We need a seal between a small moulded battery cover and the flat steel plate it is screwed to, on the back of a robot's base. Coolant mist and dust must stay out, to IP54. The cover's rim is 138 × 94 mm with 8 mm corner radii and a 2.2 mm wall. Four M3 screws stand on 124 × 80 mm, centred. Round each screw the cover has a 6 mm collar that stops it 2 mm above the plate. The cover is thin plastic, so the seal must not bow it between screws. Inside, an M5 screw head, 9.5 mm across, sits 23 mm right of centre and 34 mm up. Keep clear of it. The cover comes off whenever the cells are changed. Quantity: 1,000 a year.

A thin cover with only four screws needs a soft seal. Closed-cell nitrile/PVC sponge, 3 mm thick and of a soft grade, is squeezed by a third to the collars' 2 mm. It then pushes back with about 50 kPa. Under the 2.2 mm rim, some 450 mm long, that is 450 × 2.2 × 0.05 = 50 N. The cover's flat floor round each collar presses on some 50 mm² more, which adds 4 × 50 × 0.05 = 10 N. That makes about 60 N for all four screws together.

EPDM, the usual sponge for covers, is the wrong rubber here: it swells and weakens in oil, and most coolants carry some. Nitrile/PVC resists that oil and can be had just as soft.

The outside follows the cover's rim. The band is 7 mm wide, so the rim still lands on it if the gasket is laid slightly off, and it passes the M5 head with just over 1 mm to spare.

Each screw hole is 6.4 mm, which lets the collar through to the plate. The band swells round the holes to leave at least 3 mm of sponge on every side. Everything is a flat outline, so one steel-rule die cuts it from sheet in a stroke.

The part in FreeCAD (millimetres):

```python
"""Battery gasket."""

import math
import FreeCAD as App
import Part
from FreeCAD import Vector

SPONGE, COLLAR = 3, 3  # closed-cell nitrile/PVC sponge, for oily coolant, under the covers that bend; a collar, this much wider than its screw, sets the squeeze


def polar(radius, angle):
    return radius * math.cos(math.radians(angle)), radius * math.sin(math.radians(angle))


def corners(width, height, x=0, y=0):
    return [(x + i * width / 2, y + j * height / 2) for i, j in ((1, 1), (-1, 1), (-1, -1), (1, -1))]


BATTERY_COVER = (138, 94, 24)
BATTERY_COVER_SCREWS = corners(124, 80)


def discs(d, thick, at=((0, 0),)):
    return [Part.makeCylinder(d / 2, thick, Vector(x, y, 0)) for x, y in at]


def band(circles, inset=0):
    """The outline of a band pulled round (x, y, radius) circles, which are listed anticlockwise."""
    pairs = list(zip(circles, circles[1:] + circles[:1]))
    normals = [math.degrees(math.atan2(b[1] - a[1], b[0] - a[0]) - math.acos((a[2] - b[2]) / math.dist(a[:2], b[:2]))) for a, b in pairs]
    rim = lambda circle, angle: Vector(circle[0], circle[1], 0) + Vector(*polar(circle[2] - inset, angle), 0)
    edges = []
    for (a, b), this, following in zip(pairs, normals, normals[1:] + normals[:1]):
        edges.append(Part.LineSegment(rim(a, this), rim(b, this)).toShape())
        edges.append(Part.Arc(rim(b, this), rim(b, this + (following - this) % 360 / 2), rim(b, following)).toShape())
    return Part.Face(Part.Wire(edges))


outline = [(x, y, 8) for x, y in corners(BATTERY_COVER[0] - 16, BATTERY_COVER[1] - 16)]
wide = 7
screws = BATTERY_COVER_SCREWS
d = 3
thick = SPONGE

hole = d + COLLAR + 0.4
piece = band(outline).extrude(Vector(0, 0, thick))
opening = band(outline, wide).extrude(Vector(0, 0, thick)).cut(discs(hole + 6.4, thick, screws))
piece = piece.cut(opening)
piece = piece.cut(discs(hole, thick, screws))

result = piece.removeSplitter()
Part.show(result)
```
